Left suspension arm of a robot's drive wheel; 400 a year. Datum: axle centre on the arm's outer face; x ahead, y up, z inward.

- Axle: two 6003 bearings (17 × 35 × 10) at z = 2–12 and 24–34, kept in from the inner face by a ring with three M3 screws on a 42.6 circle.
- Pivot at (172, 22): 12 mm pin, bushes of 14 outside with 1 mm flanges, in a fork 36.2 wide.
- Gearbox at (113.7, 41.4): face at z = 10, 50 mm spigot, four M5 screws on a 70 circle, put in from outside. Its pulley runs 2 mm off the outer face.
- Belt tensioner: M6 at (58, 60).
- Spring (27.5 outside) and M6 buffer at x = -48, seated at y = 28. Droop stop at x = -52, top at y = 3; 3.25° of droop.

Worst load: 785 N up at the wheel, 40 mm outside the arm, held by pivot and buffer. The belt pulls 293 N.

Bearings, pivot and gearbox must stay parallel for the belt to track, so I mill the arm from one piece of 6061-T6 plate, in two set-ups; a third drills the tail for the buffer.

The fork sets the thickness: 36.2 less two flanges and 0.2 play leaves 34 mm. The hub's bore stops at a 2 mm lip on the outer face, which holds the bearings on that side.

Between hub and pivot the plate is cut to a 10 mm web, which puts the gearbox on its face. Its screws are countersunk, so that no head stands out beside the belt. The spigot's bore leaves about 8 mm of web above and below, where the wheel's offset twists the arm with 45 N m. The gearbox's screwed flange must share that; to be tested.

The tail is 12 mm thick, with its underside at y = 16. That leaves 13 mm to the stop, or 3.3° at 224 mm. The buffer pushes it with 785 × 172/220 = 614 N. At the hub, 23 mm away, that bends it to about 17 MPa.

CAD program (CadQuery, mm):

```python
"""Swing arm."""

import math
import cadquery as cq

CLEAR = {3: 3.4, 4: 4.5, 5: 5.5, 6: 6.6}
PITCH = {3: 0.5, 4: 0.7, 5: 0.8, 6: 1.0, 8: 1.25}
ARM_T, WEB_T, WEB_X, LIP = 34, 10, (32, 154), 2
BELT_SPAN = 121
BELT_ANGLE = 20
ROLLER = (53, 60)
ROLLER_THROW = 5
PIVOT = (172, 22)
BUSH_D = 14
TAIL = (16, 28)
SPRING_X = -48
ARM_OUTLINE = [(-64, TAIL[0], 2), (-25, TAIL[0], 7), (-25, -25, 24), (10, -25, 24), (84, 8, 20), (186, 8, 13), (186, 36, 13), (148, 36, 7),
               (148, 74, 6), (40, 74, 10), (40, TAIL[1], 7), (-64, TAIL[1], 2)]
HUB_BEARING = (17, 35, 10)
HUB_LIP_D = 31
HUB_SCREW_R = 21.3
SPIGOT = 50
FLANGE_R = 35


def tap(body, size, depth):
    """Tapped holes; the pilot of a blind one runs three pitches deeper."""
    return (
        body.polarArray(HUB_SCREW_R, 90, 360, 3)
        .hole(size, depth)
        .polarArray(HUB_SCREW_R, 90, 360, 3)
        .hole(size - PITCH[size], depth + 3 * PITCH[size])
    )


MOTOR = (BELT_SPAN * math.cos(math.radians(BELT_ANGLE)), BELT_SPAN * math.sin(math.radians(BELT_ANGLE)))
ROLLER_SCREW = (ROLLER[0] + ROLLER_THROW, ROLLER[1])

top = cq.Workplane("XY", origin=(0, 0, ARM_T))
motor_face = cq.Workplane("YX", origin=(*MOTOR, 0))
spring_face = cq.Workplane("ZX", origin=(SPRING_X, TAIL[1], ARM_T / 2))

arm = cq.Workplane("XY").polyline([c[:2] for c in ARM_OUTLINE]).close().extrude(ARM_T)
for x, y, radius in ARM_OUTLINE:
    arm = arm.edges(cq.selectors.NearestToPointSelector((x, y, ARM_T / 2))).fillet(radius)

web_gap = (
    cq.Workplane("XY")
    .box(WEB_X[1] - WEB_X[0], 200, ARM_T - WEB_T, centered=(False, True, False))
    .translate((WEB_X[0], 0, WEB_T))
)
arm = (
    arm.cut(web_gap)
    .copyWorkplane(top)
    .pushPoints([(0, 0)])
    .hole(HUB_LIP_D)
    .pushPoints([(0, 0)])
    .hole(HUB_BEARING[1], ARM_T - LIP)
    .pushPoints([MOTOR])
    .hole(SPIGOT)
    .pushPoints([PIVOT])
    .hole(BUSH_D)
)
arm = (
    arm.edges("%CIRCLE")
    .filter(lambda e: e.IsClosed() and e.Center().z > LIP + 1)
    .chamfer(0.4)
)

# Holes for ISO 10642 countersunk screws.
arm = (
    arm.copyWorkplane(motor_face)
    .polarArray(FLANGE_R, 45, 360, 4)
    .cskHole(CLEAR[5], 2 * 1.12 * 5, 90)
)
arm = tap(arm.copyWorkplane(top), 3, 9)
arm = arm.copyWorkplane(top).pushPoints([ROLLER_SCREW]).hole(6)
arm = arm.copyWorkplane(spring_face).pushPoints([(0, 0)]).hole(6, TAIL[1] - TAIL[0] + 1)

result = arm
```
